Two seams of a small steering servo's case must keep out splashes, and one seal is to serve both, 200,000 a year in all. Each seam has a groove 0.6 mm wide and 0.75 mm deep, closed by a flat wall that four 1.4 mm screws pull down until the faces meet; measured from the case's middle, the groove's centreline is a rectangle of 36.34×14.34 mm that steps inward at each corner to pass round the screw at X ±17.25, Y ±6.25, at 1.63 mm from its axis. In the lower seam the wall has a notch 5.2 mm wide at one end, for the lead; there a soft grommet, 2.9 mm high in a notch of 2.6 mm, presses on the seal instead. The seal is laid in by hand, and the case may be opened and closed again for repair.

The screws are thin and the case walls are only plastic, so the seal must close under little force. I mould it in silicone, which springs back after the case has been open.

It is a closed band that follows the groove round the inside of the screws. It is 1 mm high in a 0.75 mm groove, so it is squeezed by 25%. From its 0.5 mm waist it narrows to a flat of 0.2 mm above and below. The narrow flats give way easily and press hard where they touch. Under the grommet there is no hard wall, but seal and grommet together are 3.9 mm high in 3.35 mm of room, so they stay pressed together.

The section is 0.38 mm² in a groove of 0.45 mm², so 84% is filled and the rubber has somewhere to go before the case faces meet. At 0.5 mm wide it drops into the groove without stretching. It is the same above and below, so it can't be laid in upside down. The mould parts through the waist, which keeps flash off both sealing flats.

CAD program (CadQuery, mm):

```python
"""Case gasket. For both seams, as moulded: a band that tapers to a sealing flat above and below."""

import cadquery as cq

LENGTH = 38
WIDTH = 16
SIDE = 1.1
ROOM_L = LENGTH - 2 * SIDE
ROOM_W = WIDTH - 2 * SIDE
LAP_GAP = 0.03
GASKET_W, GASKET_H, GASKET_FLAT, GASKET_NOSE = 0.5, 1, 0.2, 0.4  # it lies wholly under the wall that presses it
GROOVE_W = 0.6
SCREW_X = 17.25
SCREW_Y = 6.25
POST_R = 1.9


def seam_edge(z, width, side):
    """One edge of a band along the groove's centreline, outer (-1) or inner (1); it passes inside the screws."""
    inset = LAP_GAP + (side * width - GROOVE_W) / 2
    radius = POST_R + inset
    x, y = ROOM_L / 2 - inset, ROOM_W / 2 - inset
    a, b = SCREW_X - radius, SCREW_Y - radius
    return (
        cq.Workplane("XY", origin=(0, 0, z))
        .moveTo(x, -b)
        .lineTo(x, b)
        .lineTo(SCREW_X, b)
        .tangentArcPoint((a, SCREW_Y), relative=False)
        .lineTo(a, y)
        .lineTo(-a, y)
        .lineTo(-a, SCREW_Y)
        .tangentArcPoint((-SCREW_X, b), relative=False)
        .lineTo(-x, b)
        .lineTo(-x, -b)
        .lineTo(-SCREW_X, -b)
        .tangentArcPoint((-a, -SCREW_Y), relative=False)
        .lineTo(-a, -y)
        .lineTo(a, -y)
        .lineTo(a, -SCREW_Y)
        .tangentArcPoint((SCREW_X, -b), relative=False)
        .close()
        .val()
    )


waist = GASKET_H / 2 - GASKET_NOSE
sections = [
    (-GASKET_H / 2, GASKET_FLAT),
    (-waist, GASKET_W),
    (waist, GASKET_W),
    (GASKET_H / 2, GASKET_FLAT),
]
outer, inner = [
    cq.Solid.makeLoft([seam_edge(z, width, side) for z, width in sections], True)
    for side in (-1, 1)
]

result = cq.Workplane(obj=outer).cut(cq.Workplane(obj=inner))
```
